This basket catches a pool robot's dirt: as near 4 litres as fits.

Datum: x from the centre plane, y rearward, z above the floor.
- Room: x ±102, y −109 to 12. It stands on runners at x ±70, z 42.
- Inlet spigot: centred at y −78, 161 × 29 outside, top z 54. A rubber lip at z 61 seals against a wall 3.1 outside a 156 × 24 outline.
- Rubber check flap, 156 × 34.5, lies at z 100. A strip clamps its root with 2.9 screws at x 0 and ±56, y −90; its holes are 6.2.
- Cover: seats at z 226. Its catches need windows 21 × 18 in the middle of both end walls, top edge z 209. Its key, 3 wide and 4.5 deep, enters the front wall at x 30.
- Filter cloth, 0.5 thick: two panels 158 × 142, two 80 × 128.

Lifted full by its cover: 50 N. Flow 14 m³/h outward. 60,000 a year.

The basket is handled wet and dropped on tiles, so I choose PP, which is tough and sheds dirt. It is injection moulded over the four cloth panels, which saves frames and glue; four slides form the windows.

It measures 198 × 116 mm at the top and 184 high, with 2.2 mm walls and 0.7° of taper. That is 3.8 litres inside, and the inlet stack takes 0.3 of it, so 4 litres is missed.

The cloth lies flush inside, so the outward flow presses it onto the bars. The panes add up to about 450 cm², which keeps the speed through them under 0.1 m/s.

The inlet stack rises to z 100, so dirt settles round it. Its mouth flares by 4 mm, more than the 3 mm of side play, and finds the spigot by itself. On its top, three low collars locate the flap and take the strip's screws. Catch windows and key notch are cut into the upper walls.

The model, in build123d:

```python
"""Basket."""

import math
from build123d import *

DRAFT = 0.6  # degrees, on the inlet stack and its bosses; the basket's walls have BASKET_DRAFT
LEAN = math.tan(math.radians(DRAFT))
FAR = 400  # beyond the product
SMALL_PILOT = 2.3
SMALL_BOSS = 6.5
MOUTH_GAP = 24
MOUTH_Y = -78
DUCT_WIDTH = 156
BASKET_SIZE, BASKET_Y, BASKET_RADIUS, BASKET_BOTTOM, BASKET_TOP, BASKET_WALL, BASKET_DRAFT = (198, 116), -48, 18, 42, 226, 2.2, 0.7
CHIMNEY_TOP, FLAP_PEGS = 100, [(x, MOUTH_Y - 12) for x in (-56, 0, 56)]
CHIMNEY_PLAY, FLARE, FLARE_HEIGHT = 3.3, 4, 7  # out from the duct's inside; the flare finds the spigot from as far off as the well allows
MESH_BOTTOM, END_MESH, SIDE_MESH, MESH_THICK = 55, (158, 142), (80, 128), 0.5
CATCH_Z = 209
CATCH_WINDOW = (21, 18)
COVER_KEY_X = 30
COVER_KEY = (3, 4.5)


def outline(*corners):
    """A face through corners (u, v), or (u, v, radius) where the corner is rounded."""
    marks = []
    for before, corner, after in zip(corners[-1:] + corners[:-1], corners, corners[1:] + corners[:1]):
        at = Vector(corner[:2])
        if len(corner) == 2:
            marks.append([at])
            continue
        a, b = (Vector(before[:2]) - at).normalized(), (Vector(after[:2]) - at).normalized()
        half = math.radians(a.get_angle(b)) / 2
        leg, bulge = corner[2] / math.tan(half), corner[2] / math.sin(half) - corner[2]
        marks.append([at + a * leg, at + (a + b).normalized() * bulge, at + b * leg])
    edges = []
    for mark, following in zip(marks, marks[1:] + marks[:1]):
        if len(mark) == 3:
            edges.append(Edge.make_three_point_arc(*mark))
        edges.append(Edge.make_line(mark[-1], following[0]))
    face = Face(Wire(edges))
    return face if face.normal_at().Z > 0 else -face


def mirrored(*corners):
    """The corners of a symmetric outline, from those of its right half."""
    return [*corners, *((-c[0], *c[1:]) for c in reversed(corners))]


def oblong(width, length, radius=0):
    return outline(*((u * width / 2, v * length / 2, radius)[: 3 if radius else 2] for u, v in ((1, -1), (1, 1), (-1, 1), (-1, -1))))


def lofted(*faces, ruled=True):
    return Solid.make_loft([f.outer_wire() for f in faces], ruled)


class Post(BasePartObject):
    """A round boss or hole along z: diameter d at its root, drafted toward its tip."""

    def __init__(self, d, root, tip, draft=DRAFT, mode=Mode.ADD):
        top = d / 2 - abs(tip - root) * math.tan(math.radians(draft))
        section = Plane.XZ * outline((0, root), (d / 2, root), (top, tip), (0, tip))
        super().__init__(Solid.revolve(section, 360, Axis.Z), mode=mode)


class Pilot(BasePartObject):
    """A blind hole along z for a thread-forming screw: a lead-in, so many diameters straight for the thread."""

    def __init__(self, d, mouth, bottom, straight=2.8, mode=Mode.SUBTRACT):
        depth, way = abs(bottom - mouth), math.copysign(1, bottom - mouth)
        wall = [(0, 0), (d / 2 + 0.3, 0), (d / 2, 0.3), (d / 2, min(depth, straight * d))]
        if depth > straight * d:
            wall.append((d / 2 - (depth - straight * d) * 1.1 * LEAN, depth))
        super().__init__(turned(*((r, mouth + way * z) for r, z in [*wall, (0, depth)])), mode=mode)


class Pad(BasePartObject):
    """A block or pocket along z with rounded corners: its size at the root, drafted toward its tip."""

    def __init__(self, width, length, radius, root, tip, draft=DRAFT, mode=Mode.ADD):
        less = abs(tip - root) * math.tan(math.radians(draft))
        top = oblong(width - 2 * less, length - 2 * less, radius and max(radius - less, 0.3))
        super().__init__(lofted(Pos(0, 0, root) * oblong(width, length, radius), Pos(0, 0, tip) * top), mode=mode)


def turned(*corners):
    """A solid of revolution about z through corners (radius, z)."""
    return Solid.revolve(Plane.XZ * outline(*corners), 360, Axis.Z)


def along(corners, y0=-FAR, y1=FAR):
    """A prism along y through corners (x, z)."""
    return Solid.extrude(Plane.XZ.offset(-y0) * outline(*corners), (0, y1 - y0, 0))


def brick(x0, x1, y0, y1, z0, z1):
    return Solid.make_box(x1 - x0, y1 - y0, z1 - z0, Plane((x0, y0, z0)))


def duct_face(z, grow=0):
    """The section of the inlet's spigot at that height, grown by so much."""
    return Pos(0, MOUTH_Y, z) * oblong(DUCT_WIDTH + 2 * grow, MOUTH_GAP + 2 * grow, 4 + grow)


FLAP_PINCHED = 1.25
CHECK_FLAP = (156, 34.5)
CHECK_HOLE = 6.2


def basket_form(depth=0):
    with BuildPart() as form:
        with Locations((0, BASKET_Y)):
            Pad(BASKET_SIZE[0] - 2 * depth, BASKET_SIZE[1] - 2 * depth, BASKET_RADIUS - depth, BASKET_TOP, BASKET_BOTTOM + depth, BASKET_DRAFT)
    return form.part


def chimney(grow=0):
    """The inlet stack: its flared mouth finds the chassis' spigot, and its top carries the check flap."""
    top, play = CHIMNEY_TOP - BASKET_WALL + grow, CHIMNEY_PLAY + grow
    rows = [(BASKET_BOTTOM, play + FLARE), (BASKET_BOTTOM + FLARE_HEIGHT + grow / 4, play - 0.05), (top, play - (top - BASKET_BOTTOM) * LEAN)]
    return lofted(*(duct_face(*row) for row in rows))


def mesh_size(k):
    return SIDE_MESH if k % 2 else END_MESH


def basket_wall(k):
    """The inside of the front, left, back or right wall, at the middle of its mesh; z points outward."""
    z = MESH_BOTTOM + mesh_size(k)[1] / 2
    reach = BASKET_SIZE[1 - k % 2] / 2 - BASKET_WALL - (BASKET_TOP - z) * math.tan(math.radians(BASKET_DRAFT))
    return Pos(0, BASKET_Y, z) * Rot(0, 0, 90 * k) * Pos(0, -reach, 0) * Rot(90 + BASKET_DRAFT, 0, 0)


def meshes():
    """The four panels, where they lie on the mould's core: flush inside, so that the flow presses them onto the bars."""
    return [basket_wall(k) * mesh(mesh_size(k)) for k in range(4)]


def catch_window():
    width, height = CATCH_WINDOW
    return Pos(0, BASKET_Y) * brick(-FAR, FAR, -width / 2, width / 2, CATCH_Z - height, CATCH_Z)


def key_notch():
    """In the basket's front rim, for the cover's key."""
    (width, depth), front = COVER_KEY, BASKET_Y - BASKET_SIZE[1] / 2
    return Pos(COVER_KEY_X, front) * along(mirrored((width / 2 + 0.3, BASKET_TOP - depth - 0.3), (width / 2 + 0.8, BASKET_TOP)), -4, 4)


def mesh(size):
    with BuildPart() as panel:
        with BuildSketch():
            RectangleRounded(*size, 4)
        extrude(amount=MESH_THICK)
    return panel.part


with BuildPart() as basket:
    add(basket_form())
    add(basket_form(BASKET_WALL), mode=Mode.SUBTRACT)
    add(chimney(BASKET_WALL))
    add(chimney(), mode=Mode.SUBTRACT)
    with Locations((0, MOUTH_Y + 3.5)):
        Pad(CHECK_FLAP[0] - 8, 19, 4, CHIMNEY_TOP, CHIMNEY_TOP - 3, 0, mode=Mode.SUBTRACT)
    with Locations(*FLAP_PEGS):
        Post(CHECK_HOLE - 0.2, CHIMNEY_TOP - 1, CHIMNEY_TOP + FLAP_PINCHED)
        Post(SMALL_BOSS, CHIMNEY_TOP - 1, CHIMNEY_TOP - 8)
        Pilot(SMALL_PILOT, CHIMNEY_TOP + FLAP_PINCHED, CHIMNEY_TOP - 6.5)
    for k in range(4):
        (width, height), panes = mesh_size(k), 2 if k % 2 else 4
        pane = ((width - 6) / panes, (height - 6) / 3)
        with Locations(basket_wall(k) * Rot(-BASKET_DRAFT, 0, 0)):
            with GridLocations(*pane, panes, 3):
                Pad(pane[0] - 5, pane[1] - 5, 3, 4.5, -1.2, 0, mode=Mode.SUBTRACT)
    add([*meshes(), catch_window(), key_notch()], mode=Mode.SUBTRACT)

result = basket.part
```
